- This is the inner, larger disc of a small wheel on a wooden model train. It runs on the table.
- Axle centre: 7.5 mm above the table. The lowest deck above the wheel is 16.25 mm above the table.
- Axle end: a tenon of 2.2 x 3.0 mm that must drive the disc. This disc has 1.5 mm of its length.
- Outside it lies a face disc 13.5 mm across, on the same tenon. It will copy whatever openings are chosen here, so that one can see through the wheel.
- Behind it lies a plain spacer, 6 mm across.
- Load: under 1 N; pressed on by thumb, without glue.
- Dry rooms.
- Twelve a train, 600,000 a year.

An axle 7.5 mm above the table calls for a 15 mm disc, which leaves 1.25 mm under the deck. It is laser-cut from 1.5 mm plywood, the room it has on the tenon.

Six spokes, 1.4 mm wide, join a 5 mm hub to a rim that begins at a radius of 5.1 mm. The rim is 2.4 mm wide here. The same openings still leave 1.65 mm in the 13.5 mm face disc.

The hub slot is 2.12 x 3.0 mm, 0.08 mm tight on the tenon's 2.2 mm side. Its corners come closest to the hub's edge, so the spokes are turned to put one behind each corner. The thinnest wood is then about 0.85 mm, beside those corners. Small fillets at the spoke roots spread the load of pressing on.

The part in OpenSCAD (millimetres):

```openscad
// Wheel flange.

$fn = 96;

T = 1.5; // set to each batch's measured thickness
GRIP = 0.08; // a slot is this much shorter than its tab; a test cut in each batch sets the kerf for it
WHEEL_FLANGE_D = 15;
AXLE_TENON = 2.2;

eps = 0.01;

module arms(rim_r, hub_r, count, width, first) {
    // each spoke runs half its width into the hub and the rim
    for (i = [0 : count - 1])
        rotate(first + i * 360 / count)
            translate([(rim_r + hub_r) / 2, 0])
                square([rim_r - hub_r + width, width], center = true);
}

module spokes(d, rim_r, hub_r, count, width, first) {
    fillet_r = width / 4;
    linear_extrude(T)
        difference() {
            circle(d = d);
            // windows between the spokes, with rounded corners
            offset(r = fillet_r)
                offset(delta = -fillet_r)
                    difference() {
                        circle(r = rim_r);
                        circle(r = hub_r);
                        arms(rim_r, hub_r, count, width, first);
                    }
        }
}

module build_wheel(d) {
    difference() {
        spokes(d, 5.1, 2.5, 6, 1.4, 0);
        translate([0, 0, T / 2])
            cube([AXLE_TENON - GRIP, 2 * T, T + 2 * eps], center = true);
    }
}

build_wheel(WHEEL_FLANGE_D);
```
